To level an optical table, the user turns this screw with a 12 mm bar and raises or lowers one leg by 12 mm either way from its middle height. The screw enters a blind M36 x 2 thread, 50 mm deep, whose mouth is 76 mm above the floor at middle height, with a lock nut 18 mm thick tightened against it from below; at the bottom it stands on a floor disc 22 mm thick with a 20.5 mm bore and a recess beneath, 32 mm across and 8 mm deep, and must turn in the disc without coming out when the frame is lifted. It carries up to 3 kN and is exposed to floor cleaning, and 1,200 are made a year.

The adjustment sets the length. The tip is 112 mm above the floor, so 36 mm of the stem is in the hole at middle height, 24 mm with the leg fully raised and 48 mm fully lowered, still short of the thread's end. The shoulder is at 46 mm because the lowered mouth comes down to 64 mm and the nut needs 18 mm below it.

The part is turned from 303 stainless, which cuts freely and leaves the working thread bare without rusting. A 33 mm relief, 4 mm wide, lets the threading tool run out. Even there the stress is only 3,000 / 855 = 3.5 MPa.

The 12 mm cross hole goes through the 42 mm body at 36 mm height, with 5 mm of metal down to the flange and 4 mm up to the shoulder. The 58 mm flange spreads the load on the disc. Below it, the 20 mm pivot has a groove for a circlip inside the disc's recess and stops 4 mm above the floor.

CAD program (CadQuery, mm):

```python
"""Foot stem."""

import cadquery as cq

FOOT_T = 22
FLANGE_D, FLANGE_T, STEM_D, Z_SHOULDER = 58, 3, 42, 46
STEM_THREAD = 36
FINE_PITCH = 2
RELIEF_W = 4
Z_STEM_TIP = 112
PIVOT_D = 20
Z_PIVOT_END = 4
RING_GROOVE_D, RING_GROOVE_W, Z_RING, TOMMY_D, Z_TOMMY = 19, 1.3, 6.5, 12, 36  # circlip DIN 471 20


def rod(d, low, high):
    return cq.Workplane("XY", origin=(0, 0, low)).circle(d / 2).extrude(high - low)


pivot = (
    rod(PIVOT_D, Z_PIVOT_END, Z_RING)
    .faces("<Z").edges().chamfer(0.5)
    .union(rod(RING_GROOVE_D, Z_RING, Z_RING + RING_GROOVE_W))
    .union(rod(PIVOT_D, Z_RING + RING_GROOVE_W, FOOT_T))
)
flange = rod(FLANGE_D, FOOT_T, FOOT_T + FLANGE_T).faces(">Z").edges().chamfer(1)
thread = rod(STEM_THREAD, Z_SHOULDER + RELIEF_W, Z_STEM_TIP).faces(">Z").edges().chamfer(FINE_PITCH)
tommy_hole = cq.Workplane("YZ", origin=(0, 0, Z_TOMMY)).circle(TOMMY_D / 2).extrude(STEM_D, both=True)

stem = (
    pivot
    .union(flange)
    .union(rod(STEM_D, FOOT_T, Z_SHOULDER))
    .union(rod(STEM_THREAD - 1.5 * FINE_PITCH, Z_SHOULDER, Z_SHOULDER + RELIEF_W))
    .union(thread)
    .cut(tommy_hole)
)

result = stem
```
